- A push key that carries a finger's press down to a small switch on a circuit board.
- Datum: top of the switch's plunger, on the key's axis, z up. The plunger is 3.5 mm across and moves 0.25 mm at 1.6 N.
- Visible surface round the key: z 13.6. The plate there has its underside at z 11.2 and a hole of 16.2 mm, tapering to 16.03 mm at the bottom.
- Under the plate: a round cup of 18.4 mm with its floor at z 8.85, and a 4 mm hole through that floor down to z 7.6.
- A shield with a 5 mm hole lies between z 4.6 and 6.4.
- The key must rest on the switch without pressing it, stay captive, and not jam when pressed at its edge.
- A finger may push with 20 N.
- 100,000 a year.

Everything is set by the stack from switch to surface, so the key is one ABS moulding: cap, flange and stem.

The stem is a cross that runs down to z 0 and rests on the plunger. It tapers from 3.5 to 3.2 mm across, which helps it out of the mould and leaves 0.3 mm a side in the 4 mm hole. At 20 N its tip sees 20/4 = 5 MPa, which ABS bears easily.

The cap is 15.5 mm across, with its rim flush at z 13.6 and the middle dished by 0.3 mm for the finger. A 17.7 mm flange, 1.3 mm thick, keeps it captive. The flange has 0.4 mm above it and 0.65 mm below, so tolerances can't preload the switch or stop its 0.25 mm of travel. The plate's hole and the stem's hole centre the key, but the flange limits its tilt: pressed at its edge, the key leans until the flange meets the plate on one side and the cup's floor on the other, at (0.4 + 0.65)/17.7, or 3.4 degrees. Neither hole binds at that angle. The stem's tip has then gone down about 0.2 mm, and a push of under 10 N at the rim carries it the rest of the way.

The cap is hollow, with walls of about 1.5 mm, so that it doesn't sink round the stem. A round stem would put 3.5 mm of solid plastic under a 1.5 mm roof and leave a mark in the middle of the dish. That is why the stem is a cross: its webs are 0.9 mm thick at the cap, or 60% of the roof, and 0.7 mm at the tip. A flat on the flange keeps the gate's stub off the cup.

The model, in build123d:

```python
"""Button. Its origin is the top of the flange; the stem reaches the switch."""

from build123d import *

DRAFT = 1
DECK_Z = 78
SHELL_TOP = 75.6
KEY_D = 16
KEY_FLANGE, KEY_FLAT = (8.85, 1.3), 8.3  # radius and thickness, and a flat that keeps the gate off the cup
KEY_FREE = 0.4
KEY_WEB = 0.7  # thickness of the stem's webs at the tip; their draft makes it 0.9 at the cap
BOARD_Z, BOARD_T = 57.8, 1.6


def outline(*corners):
    """A polygon; a corner's third number is its radius."""
    with BuildSketch() as sketch:
        Polygon(*[c[:2] for c in corners], align=None)
        for x, y, radius in (c for c in corners if len(c) > 2):
            fillet(sketch.vertices().sort_by_distance((x, y, 0))[0], radius)
    return sketch.sketch


def rect(x0, x1, y0, y1, radius=0):
    with BuildSketch() as sketch:
        with Locations(((x0 + x1) / 2, (y0 + y1) / 2)):
            if radius:
                RectangleRounded(abs(x1 - x0), abs(y1 - y0), radius)
            else:
                Rectangle(abs(x1 - x0), abs(y1 - y0))
    return sketch.sketch


def prism(sketch, z0, z1, draft=DRAFT, edge=0):
    """The sketch at z0, drawn to z1 and narrowing by the draft; edge is the radius round its far end."""
    base = Plane((0, 0, z0), z_dir=(0, 0, 1 if z1 > z0 else -1))
    solid = Solid.extrude(Pos(0, 0, z0) * sketch.face(), (0, 0, z1 - z0))
    if draft:
        solid = solid.draft([f for f in solid.faces() if abs(f.normal_at().Z) < 0.5], base, draft)
    return solid.fillet(edge, solid.edges().filter_by(level(z1))) if edge else solid


def pad(sketches, z0, z1, draft=DRAFT, mode=Mode.ADD, edge=0):
    add([prism(s, z0, z1, draft, edge) for s in (sketches if isinstance(sketches, list) else [sketches])], mode=mode)


def pocket(sketches, z0, z1, draft=DRAFT, edge=0):
    pad(sketches, z0, z1, draft, Mode.SUBTRACT, edge)


def level(z):
    """Picks the edges that lie at a height."""
    return lambda edge: all(abs((edge @ t).Z - z) < 1e-4 for t in (0, 0.5, 1))


def spun(*corners, first=0, last=360):
    """A profile of (r, z) turned about z between two bearings."""
    face = (Plane.XZ * outline(*corners)).face().rotate(Axis.Z, 180 + first)
    return Solid.revolve(face, last - first, Axis.Z)


KEY_Z = SHELL_TOP - KEY_FREE

top, foot, r = DECK_Z - KEY_Z, BOARD_Z + BOARD_T + 5 - KEY_Z, KEY_D / 2 - 0.25
flange, lip = KEY_FLANGE
with BuildPart() as key:
    add(spun((0, foot), (1.6, foot), (1.75, 1), (r - 1.5, 1), (r - 1.4, -lip), (flange, -lip), (flange - 0.05, 0), (r, 0), (r - 0.05, top - 0.4), (r - 0.6, top), (r - 1.6, top), (r - 2.6, top - 0.3), (0, top - 0.3)))
    pocket(rect(KEY_FLAT, KEY_D, -flange, flange), -lip, 0, 0)
    pocket([rect(s * KEY_WEB / 2, s * 3, t * KEY_WEB / 2, t * 3) for s in (-1, 1) for t in (-1, 1)], foot, 1, 0.5)  # leaves the stem a cross, so that the cap doesn't sink over it

result = key.part
```
